Under each corner of a parking vehicle two wheels share a fixed axle, and the block to be designed lets that axle rock ±3° across the direction of travel. It holds a 50 mm axle and, 65 mm above and square to it, swings on a 40 mm pin by two flanged bushes of 50 mm outside diameter, 40 mm long overall with 5 mm flanges. The fork's thrust faces are 90.6 mm apart. Two gear cases are screwed on, their mounting faces 150 mm apart, each by four M10 screws in a 54 mm square round the axle. The load is 12 kN on the pin, shared by wheels centred 150 mm either side. The plate above is 112 mm over the axle's centre. Motor leads rise past the pin on both sides, through 40 mm holes centred 48 mm from the middle. Yearly need: 240.

Two crossed bores must stay square to each other under 12 kN, so I mill the block in one piece from C45 flat bar. A welded block would have to be bored afterwards anyway.

It is 80 mm long between the thrust faces. With both bush flanges that makes 90 mm and leaves 0.6 mm of play. The pin presses on its bushes with 12,000 / (2 × 40 × 40) = 3.8 MPa. Between the two bores 15 mm of steel remains.

The lower part is the full 150 mm wide and takes the gear cases directly. From 40 mm above the axle it narrows to 68 mm, which opens the way for the leads. The top ends at 98 mm, 14 mm below the plate, so it can rock freely.

The axle bore has 2 mm lead-in chamfers for fitting, and an M8 set screw from one side keeps the axle from turning.

The model, in FreeCAD:

```python
"""Carrier."""

import FreeCAD as App
import Part
from FreeCAD import Vector

WHEEL_D = 200
AXLE_Z = WHEEL_D / 2
AXLE_D = 50
AXLE_LEAD_IN = 2
BLOCK_X, BLOCK_Y, BLOCK_LOW, BLOCK_STEP, BLOCK_TOP, NECK_Y, BLOCK_PITCH = 40, 75, -42, 40, 98, 34, 54
PIN_Z = 165
ROCKER_BUSH_D = 50
PITCH = {3: 0.5, 4: 0.7, 5: 0.8, 6: 1, 8: 1.25, 10: 1.5, 12: 1.75, 16: 2}


def corners_of(along, across, y=0):
    return [Vector(i * along / 2, y, j * across / 2) for i in (-1, 1) for j in (-1, 1)]


def drill(shape, places, direction, d, depth):
    return shape.cut([Part.makeCylinder(d / 2, depth, p, direction) for p in places])


def tap_blind(shape, places, direction, d, depth):
    shape = drill(shape, places, direction, d, depth)
    return drill(shape, places, direction, round(d - PITCH[d], 1), depth + 3 * PITCH[d])


def circles(shape):
    return [e for e in shape.Edges if isinstance(e.Curve, Part.Circle)]


half = [(BLOCK_Y, BLOCK_LOW), (BLOCK_Y, BLOCK_STEP), (NECK_Y, BLOCK_STEP), (NECK_Y, BLOCK_TOP)]
points = [Vector(-BLOCK_X, y, z) for y, z in [*half, *((-y, z) for y, z in half[::-1])]]
part = Part.Face(Part.makePolygon([*points, points[0]])).extrude(Vector(2 * BLOCK_X, 0, 0))

part = drill(part, [Vector(0, -BLOCK_Y, 0)], Vector(0, 1, 0), AXLE_D, 2 * BLOCK_Y)
part = part.makeChamfer(AXLE_LEAD_IN, circles(part))

part = drill(part, [Vector(BLOCK_X, 0, PIN_Z - AXLE_Z)], Vector(-1, 0, 0), ROCKER_BUSH_D, 2 * BLOCK_X)
part = part.makeChamfer(0.5, [e for e in circles(part) if e.Curve.Center.z > 1])

for end in (-1, 1):
    places = corners_of(BLOCK_PITCH, BLOCK_PITCH, end * BLOCK_Y)
    part = tap_blind(part, places, Vector(0, -end, 0), 10, 19)

part = drill(part, [Vector(BLOCK_X, 0, 0)], Vector(-1, 0, 0), 8, BLOCK_X)

result = part
Part.show(result)
```
